When the robot parks, a wall dock presses two sprung contacts against its nose. Your part holds and insulates the two bars that they touch.

Datum is the middle of the mounting face. The bars are copper, 140 long, 14 high and 4 thick, level, 18 mm above and 18 below the middle. Each has M4 threads at 35 mm either side of its middle and one at 15 for a ring terminal, whose tube extends 14 mm along the bar. They carry 12 A at 48 V.

The mounting face belongs to a box, 170 wide, with an opening of 96 x 54 for the leads. It takes two 4.2 mm tapping screws, 75 mm either side of the middle. A soft bumper edge reaches 49 mm ahead of the mounting face and needs 22 mm of travel before anything hard. Its underside is 52 mm above the middle, and the body's lower limit is 40 below. Sixty a year, indoors.

It must insulate, and it has pockets on both faces. At 60 a year that suits printing in PA12, painted black, without a mould.

The bumper's travel allows up to 27 mm of thickness. I use 21, which leaves 28. The bars sit in slots 4 mm deep, flush with the front, so they don't use up that travel. Between the slots 21.4 mm of plastic stays clear. The front edges have a 2 mm chamfer.

Behind the bars the block is hollowed to a 4 mm wall, over 110 × 58 mm. M4 screws from behind pass that wall into the bars. At each terminal a 46 × 12 opening goes right through, so the terminal clamps on copper and no plastic can creep under its screw.

The block is 170 × 72, as wide as the box. Its own two screws are sunk in 9 mm holes with 4 mm left under the heads, which then lie 13.5 mm behind the front.

CAD program (build123d, mm):

```python
"""Dock block. The origin is on the floor under the robot's drive axle, with x to the rear and z up.
The middle of the mounting face lies at x = -245, y = 0, z = 154, and the block's front looks toward -x."""

from functools import cache
from build123d import *

DOCK_X, DOCK_BLOCK_X, DOCK_Y, DOCK_Z = -245, -266, 85, (118, 190)
CONTACT_Z = (136, 172)
CONTACT_L = 140
CONTACT_H = 14
CONTACT_SUNK = 4
CONTACT_WALL = 4  # of the block, behind the bars
CLEAR = {2: 2.4, 2.5: 2.9, 3: 3.4, 4: 4.5, 5: 5.5, 6: 6.6, 8: 9}  # clearance holes
CUT = Mode.SUBTRACT


def corners(dx, dy, x=0, y=0):
    return [(x + i * dx / 2, y + k * dy / 2) for i in (-1, 1) for k in (-1, 1)]


def frame(origin, z, x=None):
    return Plane(origin, x_dir=x, z_dir=z).location


def rounded(w, h, r, at=(0, 0), plane=Plane.XY):
    with BuildSketch(plane) as sketch:
        with Locations(at):
            RectangleRounded(w, h, r)
    return sketch.sketch


def disc(d, z0, z1, places=((0, 0),), mode=Mode.ADD, on=Location()):
    with Locations(*(on * Pos(*p, (z0 + z1) / 2) for p in places)):
        Cylinder(d / 2, abs(z1 - z0), mode=mode)


def holes(d, z0, z1, places=((0, 0),), on=Location()):
    disc(d, z0, z1, places, CUT, on)


DOCK_FACE = frame((DOCK_X, 0, 0), (-1, 0, 0), (0, -1, 0))  # its second axis is z
CONTACT_SCREWS = [(y, z) for z in CONTACT_Z for y in (-35, 35)]
CONTACT_LUG = -15  # each bar's lead has a screw of its own, which clamps metal on metal
DOCK_BLOCK_SCREWS = corners(150, 0, 0, sum(DOCK_Z) / 2)[::2]


@cache
def make_dock_block():
    thick = DOCK_X - DOCK_BLOCK_X
    with BuildPart() as piece:
        extrude(rounded(2 * DOCK_Y, DOCK_Z[1] - DOCK_Z[0], 4, (0, sum(DOCK_Z) / 2), Plane(DOCK_FACE)), thick)
        chamfer(piece.faces().sort_by(Axis.X)[0].edges(), 2)
        extrude(rounded(110, 58, 6, (0, sum(DOCK_Z) / 2), Plane(DOCK_FACE)), thick - CONTACT_SUNK - CONTACT_WALL, mode=CUT)
        for z in CONTACT_Z:
            extrude(rounded(CONTACT_L + 0.6, CONTACT_H + 0.6, 2, (0, z), Plane(DOCK_FACE).offset(thick)), -CONTACT_SUNK, mode=CUT)
            extrude(rounded(46, CONTACT_H - 2, 3, (CONTACT_LUG + 16, z), Plane(DOCK_FACE)), thick, mode=CUT)  # for the lug
        holes(CLEAR[4], 0, thick, CONTACT_SCREWS + DOCK_BLOCK_SCREWS, DOCK_FACE)
        holes(9, 4, thick, DOCK_BLOCK_SCREWS, DOCK_FACE)
    return piece.part


result = make_dock_block()
```
